When our robot has a flat battery, a cable frees the brake on each drive motor. The cable's sheath needs something firm to push against, and that is this part.

The brake is a round body, 87 mm across, fixed by three M4 screws on a 72 mm circle. Their heads are on its free end face, and this is the only place to fasten anything. The release lever reaches out sideways, in line with one of the screws, and the cable hooks on to it 100 mm from the brake's axis. The lever's end is pulled about 18 mm toward the plane of that end face, and stops 10 mm short of it. The cable is 4 mm across and pulls with about 30 N.

It is dry inside the hull. 200 a year.

The brake's own three screws can hold the part, so it needs no bracket to the hull and keeps its place relative to the lever. It is a flat ring with one arm, laser-cut from 3 mm aluminium 5052-H32, with no bend.

The ring has the brake's outside diameter of 87 mm and a 56 mm bore, and 4.5 mm holes on the 72 mm circle. The arm is 16 mm wide, in line with one screw, and has a 4.5 mm hole 100 mm out for the cable, level with the lever's end. The 4 mm sheath needs a collar or an adjuster there, or it slips through.

The arm bends where it leaves the ring: 30 × (100 − 43.5) = 1.7 N m on a section of 24 mm³ makes 71 MPa, less than half of what the sheet stands. Its end gives by about 0.7 mm, little beside the 18 mm stroke.

The model, in build123d:

```python
"""Sheath stop. It lies under the brake's screws and holds the sheath of the release cable"""

import math
from build123d import *

CLEAR = {3: 3.4, 4: 4.5, 5: 5.5, 6: 6.6, 8: 9, 10: 11, 12: 13, 16: 17}
PLATE_T = 3
BRAKE_D = 87
BRAKE_PCD = 72
RELEASE_L = 100
CUT = Mode.SUBTRACT


def circle_of(pcd, count, start=0, at=(0, 0)):
    turns = [math.radians(start + k * 360 / count) for k in range(count)]
    return [(at[0] + pcd / 2 * math.cos(a), at[1] + pcd / 2 * math.sin(a)) for a in turns]


def holes(d, places):
    with BuildSketch() as sketch:
        with Locations(*places):
            Circle(d / 2)
    return sketch.sketch


with BuildPart() as stop:
    with BuildSketch():
        Circle(BRAKE_D / 2)
        SlotCenterPoint((RELEASE_L / 2, 0), (RELEASE_L, 0), 16)
        Circle(BRAKE_PCD / 2 - 8, mode=CUT)
        add(holes(CLEAR[4], [*circle_of(BRAKE_PCD, 3), (RELEASE_L, 0)]), mode=CUT)
    extrude(amount=PLATE_T)

result = stop.part
```
